A tracked robot's flipper swings on a hollow shaft in the hull's side, and a 15 mm track axle turns inside that shaft. Distances run outward from the robot's middle plane. Two sealed 30 x 42 x 7 mm bearings hold the shaft at 79 to 86 and 107 to 114 mm, the second flush with the hull's outer face. A gear with a 30 mm bore fills the space between their inner rings and drives through a 6 x 6 x 14 mm key centred at 96. The flipper's 5 mm plate has its inner face at 120, a 40 mm bore and six 5.5 mm holes on a 50 mm circle. The axle's own 15 x 35 x 11 mm bearing must end at 129.6. Inboard, a sprocket's face turns at 73.4. The torque reaches 69 N m, and the axle's bearing brings 600 N. Dust must be kept from the hull's bore. Twenty are needed a year.

I turn the sleeve from 42CrMo4. At 69 N m the straight 8 mm of the key presses on the keyway's flank with about 205 MPa, too close to what aluminium bears.

A 33 mm shoulder at 114 and a circlip groove at 79 hold ring, gear and ring as one stack, so nothing else has to locate the sleeve. Both journals and the groove come from one chucking. Outside the hull a 58 mm flange, 5 mm thick, takes six M5 threads for the flipper plate. It runs 1 mm off the hull and keeps grit off the 42 mm bearing bore; fine dust gets through that gap, and the bearing's own seals stop it.

A 40 mm spigot centres the plate and houses the axle's bearing, with 2.5 mm of wall around it. Behind that seat a 29 mm relief, 0.5 mm deeper, keeps the turning inner ring off the sleeve. The 18 mm bore leaves 1.5 mm around the axle and 2.5 mm of steel under the keyway.

The part in build123d (millimetres):

```python
"""Sleeve. Carries a flipper, and the stub axle's outer bearing; z is the distance from the robot's middle."""

import math
from build123d import *

FLIPPER_X = 156  # middle of a flipper
BEARINGS = {  # bore, outside, width, inner ring
    "F688": (8, 16, 5, 10.6), "F6802": (15, 24, 5, 17.9), "6202": (15, 35, 11, 21.4), "6805": (25, 37, 7, 28.8),
    "6806": (30, 42, 7, 33.8), "6902": (15, 28, 7, 19.2), "7001": (12, 28, 8, 17.1), "7902": (15, 28, 7, 19.2)}
SEAT_GRIP = 0.01  # a seat to M7 lies so far under its bearing
KEYWAYS = {3: (1.8, 1.4), 4: (2.5, 1.8), 5: (3, 2.3), 6: (3.5, 2.8)}  # DIN 6885: depth in the shaft and in the hub
GEAR_KEY_L = 14
CIRCLIPS = {12: (1, 11.5, 3.3, 2.1), 15: (1, 14.3, 3.6, 2.2), 25: (1.2, 23.9, 4.4, 3), 30: (1.5, 28.6, 5, 3.5)}  # DIN 471: thickness, groove, lug, width
AXLE_SHIM = (21, 15, 1)
LEAD_IN = 0.4
HULL_W = 228
TOOTH_W = 2.8
FLIPPER_GAUGE = 48
PLATE_T = 5
POST_L = 62
SLEEVE_D, SLEEVE_BORE, SLEEVE_END_X, SLEEVE_SHOULDER, SPIGOT_D = 30, 18, 75.4, 33, 40
SPIGOT_END_X, SEAT_RELIEF = FLIPPER_X - (FLIPPER_GAUGE + TOOTH_W) / 2 - AXLE_SHIM[2], 0.5
FLANGE_D, FLANGE_T, FLANGE_PCD, FLANGE_SCREWS = 58, 5, 50, 6
PLATE_X = FLIPPER_X - POST_L / 2 - PLATE_T  # inner face of a flipper
GEAR_X = 96
CASE_X = 79
HANGING = (Align.CENTER, Align.CENTER, Align.MAX)


def polar(r, degrees):
    return Vector(r * math.cos(math.radians(degrees)), r * math.sin(math.radians(degrees)))


def circle_of(count, diameter, start=0, at=(0, 0)):
    return [(at[0] + (p := polar(diameter / 2, start + k * 360 / count)).X, at[1] + p.Y) for k in range(count)]


def on_top(points, z):
    return [Pos(x, y, z) for x, y in points]


def drill(places, d, depth):
    with Locations(*places):
        Cylinder(d / 2, depth, align=HANGING, mode=Mode.SUBTRACT)


def seat(places, d, depth):
    """A bore with its lead-in."""
    drill(places, d, depth)
    with Locations(*places):
        Cone(d / 2, d / 2 + LEAD_IN, LEAD_IN, align=HANGING, mode=Mode.SUBTRACT)


def shaft_keyways(d, key, length, stations):
    """Closed keyways on the +y side of a shaft along z."""
    with Locations(*[Location(Plane((0, d / 2 - KEYWAYS[key][0], z), x_dir=(0, 0, 1), z_dir=(0, 1, 0))) for z in stations]):
        add(make_key(key, length), mode=Mode.SUBTRACT)


def half_section(points):
    """The half section (r, z) of a round piece, to be revolved about z."""
    with BuildSketch(Plane.XZ) as section:
        Polygon(*points, align=None)
    return section.sketch


def shaft_profile(steps, end):
    """(r, z) along a shaft whose steps are (diameter, from z), with a lead-in at both ends."""
    points = [p for (d, z), (_, to) in zip(steps, steps[1:] + [(0, end)]) for p in ((d / 2, z), (d / 2, to))]
    (r0, z0), (r1, z1) = points[0], points[-1]
    return [(r0 - LEAD_IN, z0), (r0, z0 + LEAD_IN), *points[1:-1], (r1, z1 - LEAD_IN), (r1 - LEAD_IN, z1)]


def bored_section(profile, bore):
    z0, z1, r = profile[0][1], profile[-1][1], bore / 2
    return half_section([(r, z0 + LEAD_IN), (r + LEAD_IN, z0), *profile, (r + LEAD_IN, z1), (r, z1 - LEAD_IN)])


def groove(d, z, way):
    """The steps of a circlip groove that starts at z and runs toward way."""
    t, bottom = CIRCLIPS[d][:2]
    low, high = sorted((z, z + way * (t + 0.1)))
    return [(bottom, low), (d, high)]


SLEEVE_PROFILE = shaft_profile([(SLEEVE_D, SLEEVE_END_X), *groove(SLEEVE_D, CASE_X, -1), (SLEEVE_SHOULDER, HULL_W / 2), (FLANGE_D, PLATE_X - FLANGE_T), (SPIGOT_D, PLATE_X)], SPIGOT_END_X)


def make_key(width, length):
    with BuildPart() as key:
        with BuildSketch():
            SlotOverall(length, width)
        extrude(amount=width)
    return key.part


_, bearing_d, bearing_w, _ = BEARINGS["6202"]
with BuildPart() as sleeve:
    revolve(bored_section(SLEEVE_PROFILE, SLEEVE_BORE))
    seat([Pos(0, 0, SPIGOT_END_X)], bearing_d - SEAT_GRIP, bearing_w)
    drill([Pos(0, 0, SPIGOT_END_X)], bearing_d - 6, bearing_w + SEAT_RELIEF)
    drill(on_top(circle_of(FLANGE_SCREWS, FLANGE_PCD, 90), PLATE_X), 5, FLANGE_T)
    shaft_keyways(SLEEVE_D, 6, GEAR_KEY_L, [GEAR_X])

result = sleeve.part
```
